A placement machine of about 1,870 kg stands on four levelling feet. Each foot is an M24 stud, 120 mm long, that screws up through the floor of the machine's base. The floor alone can't hold the stud, so it needs a threaded piece at each corner.

- The floor is 15 mm mild steel plate, part of a base that is welded and painted. It has a 26 mm hole at each foot.
- The piece sits on top of the floor, in line with the hole, and takes the M24 stud.
- An M24 lock nut on the stud is tightened against the floor's underside.
- The stud's end stands up to 28 mm above the floor's top.
- The nearest wall is 30 mm from the hole's axis.
- On an uneven floor two diagonal feet may carry everything: 9.4 kN upwards on the worse stud.
- 1,200 a year.

The floor's hole clears the stud, so all the thread has to be in this piece. I make it 25 mm high, about one thread diameter, which suits mild steel on a steel stud. At 9.4 kN the stud itself sees only 27 MPa on its 353 mm².

S235 welds to the floor without trouble, and the piece is round, so it is turned from bar and tapped. An outside of 45 mm leaves a wall of 10.5 mm round the thread and 7.5 mm to the nearest wall. A fillet weld right round is 141 mm long; if it took the whole load it would see 67 N per mm. The piece is welded on before the walls go up, since a torch can't get into the 7.5 mm gap. The top edge has a 1 mm chamfer. The lower end stays flat and square, since it sets the stud upright.

The model, in build123d:

```python
"""Foot boss."""

from math import acos, sin, tan
from build123d import *

def outline(corners):
    """A sketch through corners (u, v), or (u, v, radius) where one is rounded."""
    ends = []
    for before, corner, after in zip(corners[-1:] + corners[:-1], corners, corners[1:] + corners[:1]):
        at = Vector(*corner[:2])
        if len(corner) == 2:
            ends.append([at])
            continue
        back, on = (Vector(*before[:2]) - at).normalized(), (Vector(*after[:2]) - at).normalized()
        half, r = acos(back.dot(on)) / 2, corner[2]
        ends.append([at + back * (r / tan(half)), at + (back + on).normalized() * (r / sin(half) - r), at + on * (r / tan(half))])
    return chain(ends)


def chain(ends):
    """A sketch of points and three-point arcs, joined by lines."""
    edges = []
    for this, following in zip(ends, ends[1:] + ends[:1]):
        if len(this) == 3:
            edges.append(Edge.make_three_point_arc(*this))
        if (Vector(this[-1]) - Vector(following[0])).length > 1e-6:
            edges.append(Edge.make_line(this[-1], following[0]))
    return Sketch([Face(Wire(edges))])


def turned(profile, places=(Location(),), mode=Mode.ADD):
    """Revolves a profile of (radius, height) about the z axis of each place."""
    with BuildPart(mode=Mode.PRIVATE) as body:
        revolve(Plane.XZ * outline(profile).face(), Axis.Z)
    with Locations(*places):
        add(body.part, mode=mode)


with BuildPart() as boss:
    turned([(12, 0), (22.5, 0), (22.5, 24), (21.5, 25), (12, 25)])

result = boss.part
```
